A stock propeller has too large a bore for our motor's stud, and off centre it would shake at 9,900 rpm. This small part fills the difference.

Take the seat under the propeller as zero. The stud is 5 mm h7, with a 0.4 mm radius at its root, and its thread starts at 6.3 mm. The propeller is glass-filled polyamide with a 6.4 mm bore, 8.9 mm thick. The nut on top has to clamp the propeller itself, with 1,000 N, and must never land on this part. It should stay in the propeller when that is taken off in the field, and slip on and off the stud by hand. 3,000 a year.

What matters is that inside and outside share one axis, so both are cut in one chucking, from 6061-T6 bar.

The outside is 6.45 mm, 0.05 mm tight in the propeller, so it stays there without glue. The bore is 5.03 mm H7: it slides on the stud by hand but leaves little play. Between them is a 0.7 mm wall.

It is 8 mm long and pressed in flush from below. That leaves its top 0.9 mm under the propeller's upper face, so the nut clamps only the propeller. A 0.5 mm chamfer at the bore's lower end clears the 0.4 mm radius at the stud's root and helps find the stud. A 0.3 mm chamfer round the outside of the upper end leads it into the polyamide without shaving it.

The part in OpenSCAD (millimetres):

```openscad
// Centring sleeve.

$fn = 96;

LEAD_IN = 0.3;
PROP_BORE = 6.4;
// pressed into the propeller from below, flush
SLEEVE_D = PROP_BORE + 0.05;
SLEEVE_BORE = 5.03;
SLEEVE_L = 8;
SLEEVE_MOUTH = 0.5;  // finds the stud, and clears the radius at its root

module centring_sleeve() {
    rotate_extrude()
        polygon([
            // the bore's lower rim
            [SLEEVE_BORE / 2, SLEEVE_MOUTH],
            [SLEEVE_BORE / 2 + SLEEVE_MOUTH, 0],
            [SLEEVE_D / 2, 0],
            // the outside's upper one
            [SLEEVE_D / 2, SLEEVE_L - LEAD_IN],
            [SLEEVE_D / 2 - LEAD_IN, SLEEVE_L],
            [SLEEVE_BORE / 2, SLEEVE_L]
        ]);
}

centring_sleeve();
```
